Four undriven wheels of a pallet cart each turn on a fixed axle, and you are to design it. It is held in a steel side plate, 10 mm thick, with a 25 mm bore. The plate's outer face is the datum, and outward counts positive.

The wheel's hub runs from 21 to 61. In it sit two ball bearings side by side, 25 × 52 × 15 mm each, from 27 to 57; their inner rings are 33.6 mm outside. A rail web passes at 83. On the inside, a turning eccentric sweeps past at −31.5.

When the neighbouring wheel crosses a gap in the rail, this one carries 5.3 kN at 41. The axle must stay square to the plate, and the wheel must come off outward. Build rate: 800 a year.

It is turned from 42CrMo4. A pilot of 25.04 mm presses into the plate, and an M20 × 1.5 thread takes a nut inside. The thread ends at −26, 5.5 mm short of the eccentric.

The load tilts the axle with 5.3 kN × 41 mm = 217 N m. A flange 44 mm across bears on the plate against that, so the nut's side pulls with 217 / 0.022 = 9.9 kN. On the 17.6 mm thread relief this adds 41 MPa to the preload.

The flange tapers to a neck of 32 mm before the hub begins. The neck ends at 27 as the bearings' shoulder, and is small enough to touch only the inner ring. From there the journal is 25 mm, bending at 5.3 × 14 = 74 N m / 1,534 mm³ = 48 MPa.

A circlip in a groove at 57 holds the bearings, and lets the wheel off outward.

The part in FreeCAD (millimetres):

```python
"""Stub axle."""

import FreeCAD as App
import Part
from FreeCAD import Vector

FIT = 0.04  # added to the pilot, for its press fit
EDGE = 0.5  # lead-in chamfer
SIDE_T = 10
SIDE_X = 385
SIDE_OUT = SIDE_X + SIDE_T
B6205 = (25, 52, 15, 33.6)
CLIP = {20: (1.2, 19, 1.3, 2.6), 25: (1.2, 23.9, 1.3, 3), 30: (1.5, 28.6, 1.6, 3.5), 85: (3, 81.5, 3.15, 7.8), 52: (2, 55, 2.15, 4.7)}
WHEEL_W = 40
WHEEL_X = 416
HUB_LIP = 4
STUB_FLANGE_D, STUB_FLANGE_L, STUB_NECK_D, STUB_THREAD_END = 44, 19, 32, -26


def half_section(points):
    """Radius and height, for a revolve about z."""
    corners = [Vector(r, 0, z) for r, z in points]
    return Part.Face(Part.makePolygon(corners + corners[:1]))


def solid_section(outside):
    return half_section([(0, outside[0][1]), *outside, (0, outside[-1][1])])


def clip_groove(d, z, way):
    """The section of a circlip's groove, from z onward."""
    _, bottom, width, _ = CLIP[d]
    mouth = d / 2 + (1 if bottom < d else -1)
    return half_section([(bottom / 2, z), (mouth, z), (mouth, z + way * width), (bottom / 2, z + way * width)])


BORE_R = B6205[0] / 2
IDLER_SEAT = WHEEL_W - HUB_LIP - 2 * B6205[2]
STUB_SEAT, STUB_END, STUB_PILOT_END = WHEEL_X + IDLER_SEAT - SIDE_OUT, WHEEL_X + WHEEL_W - SIDE_OUT, EDGE - SIDE_T
STUB_PILOT_R = (B6205[0] + FIT) / 2  # pressed into the side plate
STUB_RELIEF = (17.6, 3)  # of the M20 x 1.5 thread
STUB_OUTSIDE = [(20 / 2 - 1.5, STUB_THREAD_END), (20 / 2, STUB_THREAD_END + 1.5), (20 / 2, STUB_PILOT_END), (STUB_PILOT_R - EDGE, STUB_PILOT_END),
                (STUB_PILOT_R, STUB_PILOT_END + EDGE), (STUB_PILOT_R, 0), (STUB_FLANGE_D / 2, 0), (STUB_FLANGE_D / 2, STUB_FLANGE_L - 6),
                (STUB_NECK_D / 2, STUB_FLANGE_L), (STUB_NECK_D / 2, STUB_SEAT), (BORE_R, STUB_SEAT), (BORE_R, STUB_END - 1), (BORE_R - 1, STUB_END)]

stub = solid_section(STUB_OUTSIDE).revolve(Vector(0, 0, 0), Vector(0, 0, 1), 360)
groove = clip_groove(25, STUB_SEAT + 2 * B6205[2], 1).revolve(Vector(0, 0, 0), Vector(0, 0, 1), 360)
stub = stub.cut(groove)

relief_base = Vector(0, 0, STUB_PILOT_END - STUB_RELIEF[1])
relief = Part.makeCylinder(STUB_PILOT_R, STUB_RELIEF[1], relief_base)
relief = relief.cut(Part.makeCylinder(STUB_RELIEF[0] / 2, STUB_RELIEF[1], relief_base))
stub = stub.cut(relief)

result = stub.removeSplitter()
Part.show(result)
```
